- What it does: covers a battery or equipment hatch on a survey boat's deck and keeps out rain and spray to IP66.
- Datum: hatch centre, on the deck's surface.
- Coaming below: 224 × 359 mm outside at its foot, 20 mm high, with 4° draft. On it lies a foam gasket 9.5 mm thick, which wants about 30 % squeeze.
- Hinges: the pin's line is 125 mm to one side and 5 mm up. Two leaves, at ±123 mm along the hatch, go up the lid's side and over its top, 29.9 mm above the deck, and are bonded on.
- Latches: two M16 quarter-turn latches, 73 mm to the other side, at ±123 mm.
- The next hatch lies 385 mm away, centre to centre.
- Opened by hand, in full sun.
- 240 a year.

A shallow tray turned upside down does this job, and it forms easily. I vacuum form it in ASA with a 3 mm wall and 4° of draft.

It measures 240 × 375 mm, so its skirt clears the coaming by about 5 mm all round, and 10 mm remains to the next hatch. The lid is 25 mm deep and hangs 4.8 mm above the deck. Its underside then lies 26.8 mm up and leaves the gasket 6.8 mm, a squeeze of 29 %. The skirt overlaps the coaming by 15 mm, so spray cannot strike the gasket directly.

The top edge is rounded to 7 mm and the corners to 30 mm, which keeps the sheet from thinning sharply there. Two 16.5 mm holes take the latches.

The model, in FreeCAD:

```python
"""Hull hatch. z = 0 is the skirt's lower edge, 4.8 mm above the deck."""

import math
import FreeCAD as App
import Part
from FreeCAD import Vector

DRAFT = 4
HATCH = (240, 375)
LID_WALL = 3
LID_H = 25
LID_R = 30
LATCH_IN = 47
LATCH_SPAN = 246
SIDES = (1, -1)


def slope(angle):
    return math.tan(math.radians(angle))


def bore(shape, d, depth, places, above=1):
    """Holes in the shape, straight down from each place."""
    holes = [
        Part.makeCylinder(d / 2, depth + above, place + Vector(0, 0, above), Vector(0, 0, -1))
        for place in places
    ]
    return shape.cut(holes)


def rounded_rectangle(width, length, radius, z):
    x, y = width / 2 - radius, length / 2 - radius
    arcs = []
    for i, (cx, cy) in enumerate([(x, y), (-x, y), (-x, -y), (x, -y)]):
        circle = Part.Circle(Vector(cx, cy, z), Vector(0, 0, 1), radius)
        arcs.append(Part.Arc(circle, i * math.pi / 2, (i + 1) * math.pi / 2))
    edges = []
    for i, arc in enumerate(arcs):
        following = arcs[(i + 1) % 4]
        edges.append(arc.toShape())
        edges.append(Part.LineSegment(arc.EndPoint, following.StartPoint).toShape())
    return Part.Wire(edges)


def lid_body(size, wall=0, skirt=0):
    top = LID_H - wall
    sections = []
    for z in (-skirt, top):
        grow = -z * slope(DRAFT) - wall
        sections.append(
            rounded_rectangle(size[0] + 2 * grow, size[1] + 2 * grow, LID_R + grow, z)
        )
    body = Part.makeLoft(sections, True, True)
    rim = [e for e in body.Edges if abs(e.CenterOfMass.z - top) < 1e-3]
    return body.makeFillet(7 - wall, rim)


def latch_points(size):
    return [(size[0] / 2 - LATCH_IN, s * LATCH_SPAN / 2) for s in SIDES]


size = HATCH

piece = lid_body(size)
piece = piece.cut(lid_body(size, LID_WALL, 10))
piece = bore(piece, 16.5, 5, [Vector(x, y, LID_H) for x, y in latch_points(size)])

result = piece
Part.show(result)
```
